Two gaskets per servo, 20,000 a year, keep water out where an aluminium case section meets a plastic part at its top and at its bottom. One design must serve both joints.

Take the servo's outline as datum: 64 × 32 mm, flat sides, ends of radius 30.7. The aluminium rim starts 0.4 mm in from it at the sides and 0.8 at the ends, and has grooves in its ends that reach 1.4 mm in. The plastic part has a hard land that starts 1.7 mm in at the sides and 2.45 at the ends, and holds the joint 0.8 mm open. At one end the lower rim is cut by a notch 6.2 mm wide and 2.9 mm high for the lead; a rubber strain relief fills it, 3.25 mm high before it is squeezed. Only four screws clamp the stack, near the corners, and the lower plastic part is thin. Expect grease inside, mud and hosing outside, −10 to 60 °C.

Grease on one side and water on the other point to nitrile rubber. It is soft, 40 Shore A, because the thin plastic part is held only at its corners and a hard gasket would bow it between the screws.

At 1.05 mm thick it is squeezed by 24% in the 0.8 mm joint. Rubber doesn't shrink in volume, so it needs somewhere to go: the ring stops 0.2 mm short of the land, and its edges are rounded to 0.4 mm. It is 1.4 mm wide at the sides. At the ends it is 1.85 mm wide and reaches 2.25 mm in, so it still covers 0.85 mm of solid metal behind each groove. Across the lead's notch it lies on the strain relief instead: 3.25 + 1.05 = 4.3 mm of rubber in 2.9 + 0.8 = 3.7 mm of room, so the two together are still squeezed by 14%.

The section is the same both ways up, so it can't be fitted wrongly in either joint. The mould parts at half height, which keeps flash off the two sealing faces.

The model, in CadQuery:

```python
"""Case seal. Soft rubber, 40 Shore A, so that the bottom cover stays flat between its screws."""

import math
import cadquery as cq

LENGTH = 64
WIDTH = 32
END_R, CORNER_R = 30.7, 1.5
END_X = LENGTH / 2 - END_R
SEAL_OUTSIDE, SEAL_T, SEAL_R = (0.1, 0.4), 1.05, 0.4  # the two case seals: set in at the sides and at the ends, squeezed to 0.8
SEAL_INSIDE = (1.5, 2.25)


def plan(inset, end_inset):
    """The case's outline, set in at the sides and at the ends, as thick as the seal."""
    half, radius = WIDTH / 2 - inset, END_R - end_inset
    x = END_X + math.sqrt(radius**2 - half**2)
    return (
        cq.Workplane("XY", origin=(0, 0, -SEAL_T / 2))
        .moveTo(-x, -half)
        .lineTo(x, -half)
        .threePointArc((END_X + radius, 0), (x, half))
        .lineTo(-x, half)
        .threePointArc((-END_X - radius, 0), (-x, -half))
        .close()
        .extrude(SEAL_T)
        .edges("|Z")
        .fillet(CORNER_R)
    )


seal = plan(*SEAL_OUTSIDE).cut(plan(*SEAL_INSIDE))
seal = seal.faces("|Z").edges().fillet(SEAL_R)

result = seal
```
